The funnel of a granulator is screwed to the top of its sheet-metal hopper. Design the piece of roof around the mouth that receives it.

Take the mouth's centre as datum. The funnel's neck is 267 × 185 mm inside, the long way across the machine. Its lips are 1.5 mm thick and turn outward. They are held by six M6 × 8 screws: one each at 103 mm to front and rear, and two on each side at 144 mm, 132 mm apart. Nobody can reach a nut underneath.

Below, the hopper's front wall has its outer face 111 mm ahead, and the side walls' outer faces are 150 mm out; all are 2 mm thick. The rest of the roof, 2 mm sheet, begins 111 mm behind and must be level on top. An apron hangs from the mouth's rear edge.

Someone may lean on the funnel: allow 200 N sideways at its brim, 98 mm up, or 19.6 N m. Runners must not catch at the joint. We make 300 hoppers a year.

The funnel's screws need threads that can be used from above. In the roof's 2 mm sheet an M6 screw would have only two turns of thread. I make this part of the roof a separate plate, 6 mm thick, which gives six turns and uses nearly all of the 6.5 mm of screw below the lip.

It is S235, cut by laser and tapped, 300 × 222 mm. It lies on the edges of the front and side walls and meets the thin roof behind.

The opening is 267 × 185 mm, the same as the inside of the neck, so no ledge catches a runner. This leaves borders of 18.5 mm in front and behind and 16.5 mm at the sides. The side holes end 1 mm short of the walls below, so a screw's tip comes out beside the sheet.

If someone leans on the brim and one end screw holds alone against the other, 206 mm away, it carries 19.6/0.206 = 95 N. Six threads take that easily.

The part in OpenSCAD (millimetres):

```openscad
// Roof frame.

$fn = 96;

eps = 0.01;

SIDES = [-1, 1];

HOPPER_W = 300;
ROOF_FRAME_T = 6;  // round the mouth the roof is thick enough to be tapped for the funnel
ROOF_SEAM = 168;
NOSE = [-54, 1212];
FUNNEL_T = 1.5;
FUNNEL_Y = 57;
NECK_W = 270;
NECK_L = 188;
FUNNEL_SCREW_OUT = 9;
FUNNEL_SCREW_PITCH = 132;
FUNNEL_SCREWS = [
    for (s = SIDES) [0, s * (NECK_L / 2 + FUNNEL_SCREW_OUT)],
    for (s = SIDES, t = SIDES) [s * (NECK_W / 2 + FUNNEL_SCREW_OUT), t * FUNNEL_SCREW_PITCH / 2]
];

module frame() {
    linear_extrude(ROOF_FRAME_T)
        difference() {
            translate([-HOPPER_W / 2, NOSE[0] - FUNNEL_Y])
                square([HOPPER_W, ROOF_SEAM - NOSE[0]]);
            square([NECK_W - 2 * FUNNEL_T, NECK_L - 2 * FUNNEL_T], center = true);
        }
}

difference() {
    frame();
    for (place = FUNNEL_SCREWS)
        translate([place[0], place[1], -eps])
            cylinder(d = 6, h = ROOF_FRAME_T + 2 * eps);
}
```
